The back of a bench instrument, 260 mm wide, is closed by a panel that comes off for service and carries the fan and the mains inlet. Positions are from the centreline, positive to the right as seen from the front, and up from the base plate: M4 screws into the housing at (±118.5; 20, 165 and 310), an 80 mm fan centred at (-62, 262) with 4.8 mm tapping screws on a 71.5 mm square, an inlet at (92, 205) that snaps into 27.5 x 32 mm (wide x high) with barbs that grip 1.5 mm, and an M4 earth stud at (70, 255). The housing's own rear apron reaches down to 318 mm and hinges begin at 324.5 mm; air must also pass low down, by the motor, no finger may reach the fan, the cord is plugged in by hand, and 300 panels are needed each year.

One flat piece of 1.5 mm DC01 does this job: the inlet's snaps need that thickness, and without bends the laser finishes the shape in one pass. It is painted white.

The panel is 254 x 321 mm and starts 2 mm above the base plate. Its top edge at 323 mm overlaps the apron by 5 mm and stays 1.5 mm below the hinges, so it comes off without touching them.

In front of the fan there are nine slots, 5 mm high with 3 mm webs, which follow the round of the fan. They let air through and keep fingers out. Twelve more slots of 70 x 4 mm lie between 33 and 87 mm height. They let air through low down, at the motor's height, about 200 mm below the fan.

Holes are 4.5 mm for the panel's screws and 5.5 mm for the fan's. The earth stud is pressed into a 4 mm hole.

The model, in CadQuery:

```python
"""Rear panel."""

import cadquery as cq

T = 1.5
INLET_X = 92
INLET_Z = 205
INLET_CUT = (27.5, 32)
PANEL_EARTH = (70, 255)
PANEL_W = 254
PANEL_H = 321
PANEL_GAP = 2
FAN_X, FAN_Z, FAN_PITCH = -62, 262, 71.5
CLEAR = {3: 3.4, 4: 4.5, 5: 5.5, 6: 6.6, 8: 8.2, 10: 10.5}


def pairs(*points):
    """Each point and its mirror image across x = 0."""
    return [(side * x, *rest) for x, *rest in points for side in (-1, 1)]


def grid(width, length, x=0, y=0):
    """The four corners of a rectangle about (x, y)."""
    return [(x + u * width / 2, y + v * length / 2) for v in (-1, 1) for u in (-1, 1)]


PANEL_SCREWS = pairs(*[(118.5, z) for z in (20, 165, 310)])
FAN_SCREWS = grid(FAN_PITCH, FAN_PITCH, FAN_X, FAN_Z)


def rounded(width, height, radius, x, z):
    """A plate with rounded corners, centred on (x, z)."""
    return (
        cq.Workplane("XZ")
        .center(x, z)
        .rect(width, height)
        .extrude(-T)
        .edges("|Y")
        .fillet(radius)
    )


def circles(places, d):
    """Cutter for round holes."""
    return cq.Workplane("XZ").pushPoints(places).circle(d / 2).extrude(-T)


panel = rounded(PANEL_W, PANEL_H, 4, 0, PANEL_GAP + PANEL_H / 2)

for row in range(-4, 5):  # fan grille
    length = 2 * round((38**2 - (8 * row) ** 2) ** 0.5) - 2
    panel = panel.cut(
        cq.Workplane("XZ").center(FAN_X, FAN_Z + 8 * row).slot2D(length, 5).extrude(-T)
    )

vents = cq.Workplane("XZ").center(0, 60).rarray(120, 10, 2, 6).slot2D(70, 4).extrude(-T)

panel = (
    panel.cut(vents)
    .cut(rounded(*INLET_CUT, 2, INLET_X, INLET_Z))  # IEC 60320 C14 inlet
    .cut(circles(PANEL_SCREWS, CLEAR[4]))
    .cut(circles(FAN_SCREWS, CLEAR[5]))
    .cut(circles([PANEL_EARTH], 4))
)

result = panel
```
